In a retracting drone leg a flat link joins a crank to the leg. At each end it turns on a bush held by a screw. Datum: the link's face toward the crank or leg.

- Link: 3.04 mm thick, reamed 4.5 mm eye, hard aluminium.
- The face of the crank or leg lies 1.5 mm away. It has a counterbore 7 mm across and 1.5 mm deep round an M3 thread.
- An M3 screw with a 7 mm washer goes in from the link's far side and is fully tightened.
- The link must still turn freely.
- 520 N across the joint in a hard landing, which the screw may not take in shear.
- Slow swings, no regular oiling; 4,000 a year.

The bush has to carry the side load and let the screw be tight while the link stays loose. Phosphor bronze runs well against hard aluminium with little oil, and the shape is plain turning.

A collar, 6.98 mm across and 2.95 mm long, sits 1.5 mm deep in the counterbore. The load therefore enters the crank or leg through the collar, and the screw only clamps. The rest of the collar bridges the gap to the link.

The shank is 4.44 mm across, for 0.06 mm of play in the eye. The landing load bears on it with 520 / (4.44 × 3.04) = 39 MPa. At 3.39 mm it is 0.35 mm longer than the link is thick, so the washer tightens on the bush's end and never on the link. The bore is 3.1 mm, close round the screw.

CAD program (OpenSCAD, mm):

```openscad
// Link bush.

$fn = 96;

PLATE = 3.04;
LINK_PLAY = 0.3;
LINK_GAP = 1.5;
LINK_BUSH = 4.5;
BUSH_BORE = 3.1;
BUSH_COLLAR = 7;
BUSH_SUNK = 1.5;  // each link bush is sunk into crank or leg, and takes the shear off its screw

// A profile of (radius, z) revolved about z.
module spin(profile) {
    rotate_extrude() polygon(profile);
}

BUSH_OUTSIDE = [
    [LINK_BUSH / 2 - 0.03, PLATE + LINK_PLAY],
    [LINK_BUSH / 2 - 0.03, -0.05],
    [BUSH_COLLAR / 2 - 0.01, -0.05],
    [BUSH_COLLAR / 2 - 0.01, -LINK_GAP - BUSH_SUNK]
];

spin(concat(
    [[BUSH_BORE / 2, BUSH_OUTSIDE[0][1]]],
    BUSH_OUTSIDE,
    [[BUSH_BORE / 2, BUSH_OUTSIDE[3][1]]]
));
```
